A drone's video module makes 1.5 W, even on the ground with no rotor wind. Its chips give their heat to a soft pad, 28 mm wide and 7 mm long, whose top and front edge are the datum. The module's card holder reaches to 1 mm ahead of the pad and lies 0.25 mm lower. Free air rises between 5 and 9.5 mm ahead of the pad, in a gap 43 mm wide and 25 mm high; above 16.9 mm, a battery connector and its screw bosses take its middle 18.5 mm. The battery pack's flat underside lies 1.1 mm above the pad's top, from 4.1 mm ahead of the pad backward. The part is put in from below through a hole in the floor, which is 40.2 mm wide farther than 4.5 mm ahead of the pad, and 32 mm wide from there to 0.7 mm behind the pad. The chips should stay within 50 K of that air. The module's own faces contribute about 11 cm², and still air carries off roughly 12 W/m²K. Only the pad's adhesive holds the part, so it must be light. Plan for 50,000 a year.

The heat has to get from a flat pad into a narrow standing gap, which suits one folded strip of metal. At 12 W/m²K, 1.5 W and 50 K call for 25 cm². The module gives 11, so the spreader must add at least 14.

A foot of 30 x 14 mm covers the pad and passes over the card holder. The fin folds up about 7 mm ahead of the pad, in the rising air. It is 39 mm wide and 15.5 mm high, which stays under the connector, and two ears go on to 24 mm beside it, 1 mm short of the gap's top. Along each side of the fin a flange is folded forward, 2.5 mm deep over the sheet's thickness, which ends 0.4 mm inside the free air. The pack shuts off all but the front 3 mm of the foot's top, so both faces of the fin and its flanges and that strip make about 16.8 cm². With the fin 6 K cooler than the chips, these rise (1.5 / 12 + 0.00168 x 6) / 0.00278 = 49 K, to be tested. A flat fin with ears of 22.5 mm would save 0.1 g, but leave about 14.7 cm² and a rise of 52 K, 2 K over the limit.

Half-hard aluminium 0.4 mm thick loses only about 6 K on the way to the fin, weighs 1.3 g and folds over a 0.5 mm radius. Blanking and folding suit the volume.

CAD program (CadQuery, mm):

```python
"""Heat spreader. z = 0 is the pad's top; y = 0 is the fin's front face, 7 mm ahead of the pad's front edge, and y runs back toward the pad."""

import math
import cadquery as cq

SPREADER_T = 0.4
SPREADER_R = 0.5
SPREADER_FOOT = (30, 14)
SPREADER_FIN = (39, 15.5, 24)
SPREADER_FLANGE = 2.5  # depth over the sheet's thickness
FIN_FOOT = 2.2  # underside of the ears and flanges
DIAGONAL = math.sqrt(0.5)

(width, length), bend = SPREADER_FOOT, SPREADER_R + SPREADER_T


def spreader_fin():
    """The flat of the fin's left half; its ears stand beside the battery connector."""
    (fin_width, height, ears), neck = SPREADER_FIN, width / 2
    side = fin_width / 2 - 1
    fin = (
        cq.Workplane("XZ")
        .polyline([
            (0, bend), (neck, bend), (neck, FIN_FOOT), (side, FIN_FOOT),
            (side, ears), (10, ears), (10, height), (0, height),
        ])
        .close()
        .extrude(-SPREADER_T)
    )
    for x, z, radius in [(neck, FIN_FOOT, 0.5), (10, ears, 1.5), (10, height, 1)]:
        fin = fin.edges(cq.selectors.NearestToPointSelector((x, SPREADER_T / 2, z))).fillet(radius)
    return fin


def spreader_flange():
    """The left flange with its bend, folded forward from the flat of the fin."""
    side, inner, front = SPREADER_FIN[0] / 2, SPREADER_FIN[0] / 2 - SPREADER_T, SPREADER_T - SPREADER_FLANGE
    x, y = side - bend, -SPREADER_R  # the bend's centre
    return (
        cq.Workplane("XY", origin=(0, 0, FIN_FOOT))
        .moveTo(side - 1, 0)
        .lineTo(x, 0)
        .threePointArc((x + SPREADER_R * DIAGONAL, y + SPREADER_R * DIAGONAL), (inner, y))
        .lineTo(inner, front)
        .lineTo(side, front)
        .lineTo(side, y)
        .threePointArc((x + bend * DIAGONAL, y + bend * DIAGONAL), (x, SPREADER_T))
        .lineTo(side - 1, SPREADER_T)
        .close()
        .extrude(SPREADER_FIN[2] - FIN_FOOT)
        .edges("|X and <Y")
        .fillet(1)  # the flanges' free corners
    )


# the pad and the bend up to the fin
pad = (
    cq.Workplane("YZ")
    .moveTo(bend, 0)
    .lineTo(length, 0)
    .lineTo(length, SPREADER_T)
    .lineTo(bend, SPREADER_T)
    .threePointArc((bend - SPREADER_R * DIAGONAL, bend - SPREADER_R * DIAGONAL), (SPREADER_T, bend))
    .lineTo(0, bend)
    .threePointArc((bend - bend * DIAGONAL, bend - bend * DIAGONAL), (bend, 0))
    .close()
    .extrude(width / 2, both=True)
    .edges("|Z and >Y")
    .fillet(1)
)

fin = spreader_fin().union(spreader_flange()).mirror("YZ", union=True)

result = pad.union(fin)
```
